The head of a disinfection robot sits on top of a lamp column. This part closes it from below and forms the chin under its display. Datum: column axis and the head's underside, in mm; x left, front at -y.

- Column: hexagon, 187 across flats, with a groove of radius 29 centred at 97 on each corner, the first at the front. Lips at the groove's edges stand 1.5 into it and keep a reflector.
- In each groove a lamp with a cap of up to 25.8 stands at 85. It is moved 23.5 outward, then down and out.
- Six M4 spacers end 4 above the datum, at radius 102, midway between lamps.
- Head shell: inner step of radius 140.1, 3.2 high. In front of y = -50 it stops 30 up, where its outline reaches y = -169. Its four M4 screws, at radius 122 on the diagonals, go in from below.
- Speaker at x = 122, screws 66 apart.
- Forward-facing: 9.7 mm presence sensor, 8.5 up, and service socket 7.7 × 2.3 at x = 69, 25.5 up, both glued in; reset hole of 2.4 at x = 60, 25.5 up.
- Hands lift at the edge with 85 N. UV-C shines on it.
- 300 a year.

A flat floor and a curved chin in one piece, with grilles, cups and ports, call for an injection moulding. It is ABS, 3 mm thick, painted against UV-C, and drawn upright. Only the openings in the chin need a slide.

The central opening follows the column. From each groove a slot 30 mm wide runs out to radius 130, so a cap of 25.8 has 2 mm on each side and room to spare at the end of its travel.

Six cups, 2 mm deep, take the screws into the spacers and bring their heads nearly flush. Four 9 mm holes let the shell's screws and a key through.

The edge has a radius of 139.9 and lies inside the shell's step. A hand that lifts there presses the floor against the shell and doesn't bend it alone. A flat at the back of the edge keeps the gate's mark off the shell.

The chin grows smoothly from the round floor to the shell's front outline, with a small nose for the sensor, and stops 0.4 mm short of the shell.

The part in build123d (millimetres):

```python
"""Head floor. Closes the head round the column, and rises in front as the chin under the display."""

import functools
import math
from build123d import *

HEAD_Z = 1294
HEAD_TOP = 1424
WALL = 3
SEAM = 0.4
DRAFT = 0.55
LAMPS = 6
PITCH = 360 / LAMPS
LAMP_R = 85
LAMP_SLOT = 30
LAMP_SLOT_END = 115
LAND = 93.5  # from the axis to each flat face
FLUTE_AT, FLUTE_R = 97, 29
LIP_IN = 1.5
HEAD_R, HEAD_DRAFT = 141, 1.1
HEAD_H = HEAD_TOP - HEAD_Z
CHIN_Z = 30  # a seam here lets the chin leave the mould with the head's floor
CHIN_BACK, CHIN_LEAN = -50, 3
CHIN_ROWS = ((0, 0), (5, 0.02), (9.5, 0.07), (13, 0.17), (15, 0.32), (16.5, 0.5), (18.3, 0.68), (21.2, 0.84), (25.3, 0.95), (CHIN_Z, 1))  # height, share of the pod
POD_FRONT, FACE_LEAN, POD_BLEND, POD_CORNER = 169, 29, 72, 5
POD_LOW, POD_HIGH = (95, 3, 50, 35), (95, 25, 20, 22)  # half width, flare, reach of the cheek, reach of the blend
NOSE_W, NOSE_H, NOSE_FRONT, NOSE_CORNER, PIR_Z, PIR_HOLE = 32, 26, 158, 4, 8.5, 10
SERVICE_PORT, RESET_HOLE, PORT_Z = (69, 8, 2.6), (60, 2.4), 25.5
CUP_D, CUP_WALL, CUP_DEPTH = 9, 2, 2  # the screws of the head's floor lie in shallow cups
CUP_TOP = CUP_DEPTH + CUP_WALL
HANGER_R = 102
RIM_LIP, RIM_PLAY = 1.4, 0.2  # the floor's edge lies in a rebate of the shell, whose ledge takes the grip of a hand
GATE_FLAT = 0.6  # on the floor's edge, at the back: it keeps the gate's vestige off the shell
COVE = WALL / 2  # the radius of the inside corners between the head's walls
PILLAR_R = 122
SPEAKER_X = 122
SPEAKER_PITCH = 66
BOTTOM = (Align.CENTER, Align.CENTER, Align.MIN)
CLEAR = {3: 3.4, 4: 4.5, 5: 5.5, 6: 6.6, 12: 13}  # ISO 273 clearance holes


def sin(angle):
    return math.sin(math.radians(angle))


def cos(angle):
    return math.cos(math.radians(angle))


def tan(angle):
    return math.tan(math.radians(angle))


def polar(radius, angle):
    return radius * sin(angle), -radius * cos(angle)


def circle_of(radius, count, start=0.0):
    return [polar(radius, start + k * 360 / count) for k in range(count)]


def column_opening():
    """The hole for the column: it clears the lands, lips and reflectors."""
    with BuildSketch() as opening:
        RegularPolygon(LAND + 0.7, LAMPS, major_radius=False, rotation=PITCH / 2)
        with Locations(*circle_of(FLUTE_AT, LAMPS)):
            Circle(FLUTE_R - LIP_IN - 0.7, mode=Mode.SUBTRACT)
        fillet(opening.vertices(), 1.6)
    return opening.sketch


PILLARS = circle_of(PILLAR_R, 4, 45)
HANGERS = circle_of(HANGER_R, LAMPS, PITCH / 2)


def drum_radius(z):
    """Widest at the head's underside; the chin tapers the other way."""
    return HEAD_R - (z - CHIN_Z) * tan(HEAD_DRAFT)


FLOOR_RIM = drum_radius(WALL) - RIM_LIP - RIM_PLAY
FLOOR_BACK = FLOOR_RIM - GATE_FLAT


def pod_curves(z, inset):
    """Poles of the display pod's front, corner and cheek at height z; the cheek runs out into the drum."""
    def at(level, half, flare, cheek, blend):
        front = POD_FRONT - (level - CHIN_Z) * tan(FACE_LEAN) - inset / cos(FACE_LEAN)
        lean, edge = Vector(sin(flare), cos(flare)), Vector(half - inset, POD_CORNER - front)
        flat, end = Vector(edge.X - POD_CORNER, -front), Vector(polar(drum_radius(level) - inset, POD_BLEND))
        return [[Vector(flat.X * k / 3, -front) for k in (-3, -1, 1, 3)],
                [flat, flat + Vector(POD_CORNER / 2, 0), edge - lean * POD_CORNER / 2, edge],
                [edge, edge + lean * cheek, end - Vector(cos(POD_BLEND), sin(POD_BLEND)) * blend, end]]
    up = (z - CHIN_Z) / (HEAD_H - CHIN_Z)
    return [[p + (q - p) * up for p, q in zip(low, high)] for low, high in zip(at(CHIN_Z, *POD_LOW), at(HEAD_H, *POD_HIGH))]


def drum_curves(radius):
    """Poles of the three arcs of the bare drum that lie behind the pod's curves."""
    curves = []
    for a, b in ((-28, 28), (28, 34), (34, POD_BLEND)):
        handle, first, last = 4 / 3 * tan((b - a) / 4) * radius, Vector(polar(radius, a)), Vector(polar(radius, b))
        curves.append([first, first + Vector(cos(a), sin(a)) * handle, last - Vector(cos(b), sin(b)) * handle, last])
    return curves


def head_plan(z, curves, drum=True):
    """A level section of the head: these curves in front, and behind them the drum or a plain cut."""
    end = curves[-1][-1]
    with BuildSketch(Plane.XY.offset(z)) as plan:
        with BuildLine():
            for poles in curves + [[Vector(-p.X, p.Y) for p in poles] for poles in curves[1:]]:
                Bezier(*poles)
            if drum:
                ThreePointArc(end, (0, end.length), (-end.X, end.Y))
            else:
                Line(end, (-end.X, end.Y))
        make_face()
    return plan.sketch


def chin_side(grow=0.0):
    """All that lies in front of and under the seam between the head's shell and its chin."""
    with BuildPart() as region:
        with BuildSketch(Plane.YZ):
            Polygon((-250, -40), (CHIN_BACK + grow + (CHIN_Z + 40) * tan(CHIN_LEAN), -40), (CHIN_BACK + grow, CHIN_Z + grow), (-250, CHIN_Z + grow),
                    align=None)
        extrude(amount=250, both=True)
    return region.part


def chin_curves(z, share, inset=0.0):
    """Poles of the chin's front, corner and cheek at height z, this share of the way from the drum to the pod."""
    pairs = zip(drum_curves(drum_radius(2 * CHIN_Z - z) - inset), pod_curves(CHIN_Z, inset))
    return [[p + (q - p) * share for p, q in zip(*pair)] for pair in pairs]


def nose_plan(corner, inset=0.0):
    with BuildSketch(Plane.XY.offset(inset)) as plan:
        with Locations((0, inset - NOSE_FRONT)):
            RectangleRounded(NOSE_W - 2 * inset, 50, corner, align=(Align.CENTER, Align.MIN))
    return plan.sketch


@functools.cache
def chin_form():
    """All that lies inside the chin's outer face, with the nose that holds the presence sensor."""
    with BuildPart() as form:
        loft([head_plan(z, chin_curves(z, share), drum=False) for z, share in CHIN_ROWS])
        extrude(nose_plan(NOSE_CORNER), amount=NOSE_H, taper=-DRAFT)
    return form.part


@functools.cache
def chin_room():
    """All that lies inside the chin's inner face, which meets the floor in a cove."""
    def row(z, share):
        curves = chin_curves(z, share, WALL)
        curves = [[Vector(-p.X, p.Y) for p in reversed(poles)] for poles in reversed(curves[1:])] + curves
        outline = Wire([*(Edge.make_bezier(*poles) for poles in curves), Edge.make_line(curves[-1][-1], curves[0][0])])
        return Pos(0, 0, z + WALL * 2 / 3) * Face(outline)
    with BuildPart() as room:
        loft([row(*r) for r in CHIN_ROWS])
        extrude(nose_plan(NOSE_CORNER / 2, WALL), amount=NOSE_H, taper=-DRAFT)
        Box(4 * HEAD_R, 4 * HEAD_R, 2 * WALL, mode=Mode.SUBTRACT)
        fillet([edge for edge in room.edges().group_by(Axis.Z)[0] if edge.center().Y < CHIN_BACK], COVE)
    return room.part


def chin_ports(reach=0.0):
    """The presence sensor's hole, the micro-USB service port and the reset hole."""
    with BuildPart() as ports:
        with BuildSketch(Plane.XZ.offset(NOSE_FRONT - WALL - COVE)):
            with Locations((0, PIR_Z)):
                Circle(PIR_HOLE / 2)
            with Locations((SERVICE_PORT[0], PORT_Z)):
                SlotOverall(*SERVICE_PORT[1:])
            with Locations((RESET_HOLE[0], PORT_Z)):
                Circle(RESET_HOLE[1] / 2)
        extrude(amount=POD_FRONT - NOSE_FRONT + 2 * WALL + COVE + reach)
    return ports.part


def lamp_slots(width, first, last):
    """A slot outward from each flute; its round ends are centred at these two distances from the axis."""
    with BuildSketch() as slots:
        with PolarLocations((first + last) / 2, LAMPS, 90):
            SlotCenterToCenter(last - first, width)
    return slots.sketch


def floor_openings():
    with BuildSketch() as openings:
        add(column_opening())
        add(lamp_slots(LAMP_SLOT, FLUTE_AT - FLUTE_R, LAMP_SLOT_END))
        fillet([v for v in openings.vertices() if math.hypot(v.X, v.Y) < LAMP_R], 1.6)
        with Locations(*PILLARS):  # the shell's screws are reached through these
            Circle(CUP_D / 2)
        with Locations((SPEAKER_X, 0)):  # the speaker's grille and screws
            with GridLocations(0, 6, 1, 8):
                SlotOverall(16, 2.5)
            with GridLocations(0, SPEAKER_PITCH, 1, 2):
                Circle(CLEAR[3] / 2)
    return openings.sketch


def floor_disc():
    """The plate of the head's floor, with a flat for the gate and a cup for each screw."""
    with BuildPart() as disc:
        Cylinder(FLOOR_RIM, WALL, align=BOTTOM)
        split(bisect_by=Plane.XZ.offset(-FLOOR_BACK))
        with Locations(*HANGERS):
            Cone(CUP_D / 2 + CUP_WALL + 0.2, CUP_D / 2 + CUP_WALL, CUP_TOP, align=BOTTOM)
    return disc.part


def floor_holes():
    with BuildPart() as holes:
        extrude(floor_openings(), amount=WALL)
        with Locations(*HANGERS):
            Cone(CUP_D / 2 + 0.2, CUP_D / 2, CUP_DEPTH, align=BOTTOM)
            Cylinder(CLEAR[4] / 2, CUP_TOP, align=BOTTOM)
    return holes.part


with BuildPart() as floor:
    add(chin_form())
    add(chin_room(), mode=Mode.SUBTRACT)
    add(chin_side(-SEAM), mode=Mode.INTERSECT)
    add(floor_disc())
    add([floor_holes(), chin_ports()], mode=Mode.SUBTRACT)

result = floor.part
```
